One shaft carries rotor and impeller of a flooded thruster motor at 6,500 rpm. Everything is measured aft from the front bearing's front face.

A 6 x 19 x 6 bearing sits at 0 to 6 mm, a loose spacer to 43.5, and a 6 x 15 x 5 bearing to 48.5; the latter's inner ring is 8.9 mm across. The rotor's hub runs from 51 to 58.5 mm, and the impeller's from there to a nut seat at 70.5. Both hubs have 6 mm H7 bores and share one key, 2 x 2 x 14, centred at 59 mm. At each end comes an M5 washer, 1 mm thick, with an M5 lock nut, 6.2 mm high. Their clamping force is about 1,500 N.

The impeller pushes forward with 120 N, and the peak torque is 1.2 N m. Sea water reaches both ends. We need 300 a year.

Two stacks have to be clamped, bearings in front and hubs behind, so the shaft has a collar between them, from 48.5 to 51 mm. It is 8.6 mm across: it bears on the inner ring only, and carries the impeller's thrust into the stack of inner rings and spacer.

Sea water at both ends calls for 316. The seats are ground to 5.98 mm, so bearings and hubs slide on. The keyway is 1.2 mm deep and leaves 4.8 mm; the full 1.2 N m on that core gives 55 MPa. The thinnest places are the 3.8 mm reliefs behind the M5 threads. There the clamping force makes 1,500 / 11.3 = 132 MPa. Tightening twists them as well: about 0.8 N m from the thread and up to 1.6 N m from the lock nut's grip make 223 MPa of shear, and √(132² + 3 × 223²) = 408 MPa in all. Annealed 316 yields at about 205 MPa, so the bar must be cold-drawn to a yield strength of at least 450 MPa.

Each thread stops half a washer's thickness short of its seat, so the nut can always pull tight. I turn the shaft from bar, mill the keyway, and grind both seats between centres to keep them in line. Flat ends would give the grinder's centres nothing to run in, so each end has a centre hole, form A, 1 mm, drilled before the grinding. Its mouth is 2.12 mm across, in an end face of 4 mm, and it is 1.9 mm deep; the reliefs begin 8.5 mm from the ends, so it doesn't weaken them.

The part in CadQuery (millimetres):

```python
"""Shaft, along z, which points aft; z = 0 is its front end, 9 mm before the front bearing's front face.

Sizes that end in _X are stations along the thruster, counted from another zero: the front bearing's front face lies at BASE_X = 31.5.
"""

import cadquery as cq

EDGE = 0.3  # broken edges
LEAD_IN = 0.5  # chamfer of the threads' ends
WEB_X = 26.5
WEB_T = 5
BASE_X = WEB_X + WEB_T
BEARING_BORE = 6
BEARING_TUBE_END_X = 80
ROTOR_BASE_X = 82.5
HUB_BORE = BEARING_BORE  # of rotor base and impeller, H7
SHAFT_X, SHAFT_END_X = 22.5, 111
RACE_SHOULDER_D = 8.6
SHAFT_D = BEARING_BORE - 0.02  # ground; bearings and hubs slide on
NUT_D = 5
NUT_RELIEF_D = 3.8
NUT_RELIEF_L = 1.6
WASHER_T = 1
KEY_W = 2
KEY_L = 14
KEY_X = 90.5
KEY_DEEP = 1.2
NUT_SEAT_X = 102
CENTRE_D, CENTRE_MOUTH_D = 1, 2.12  # centre holes, form A, one in each end: the seats are ground between them
CENTRE_L, CENTRE_CONE_L = 1.9, 0.97  # the cone is 60 degrees

SHAFT_STEPS = [x - SHAFT_X for x in (BASE_X - WASHER_T / 2, BEARING_TUBE_END_X, ROTOR_BASE_X, NUT_SEAT_X + WASHER_T / 2, SHAFT_END_X)]


def shaft_section():
    front_thread, collar, hubs, thread, end = SHAFT_STEPS
    seat, journal, relief = SHAFT_D / 2, front_thread + NUT_RELIEF_L, thread - NUT_RELIEF_L
    pilot, mouth = CENTRE_D / 2, CENTRE_MOUTH_D / 2
    return cq.Workplane("XZ").polyline([
        (0, CENTRE_L), (pilot, CENTRE_L), (pilot, CENTRE_CONE_L), (mouth, 0),
        (NUT_D / 2 - LEAD_IN, 0), (NUT_D / 2, LEAD_IN), (NUT_D / 2, front_thread),
        (NUT_RELIEF_D / 2, front_thread), (NUT_RELIEF_D / 2, journal),
        (seat - EDGE, journal), (seat, journal + EDGE), (seat, collar),
        (RACE_SHOULDER_D / 2, collar), (RACE_SHOULDER_D / 2, hubs),
        (seat, hubs), (seat, relief - EDGE), (seat - EDGE, relief),
        (NUT_RELIEF_D / 2, relief), (NUT_RELIEF_D / 2, thread),
        (NUT_D / 2, thread), (NUT_D / 2, end - LEAD_IN), (NUT_D / 2 - LEAD_IN, end),
        (mouth, end), (pilot, end - CENTRE_CONE_L), (pilot, end - CENTRE_L), (0, end - CENTRE_L),
    ]).close()


keyway = (
    cq.Workplane("YZ", origin=(HUB_BORE / 2 - KEY_DEEP, 0, KEY_X - SHAFT_X))
    .slot2D(KEY_L, KEY_W, 90)
    .extrude(KEY_W)
)

result = shaft_section().revolve(360, (0, 0), (0, 1)).cut(keyway)
```
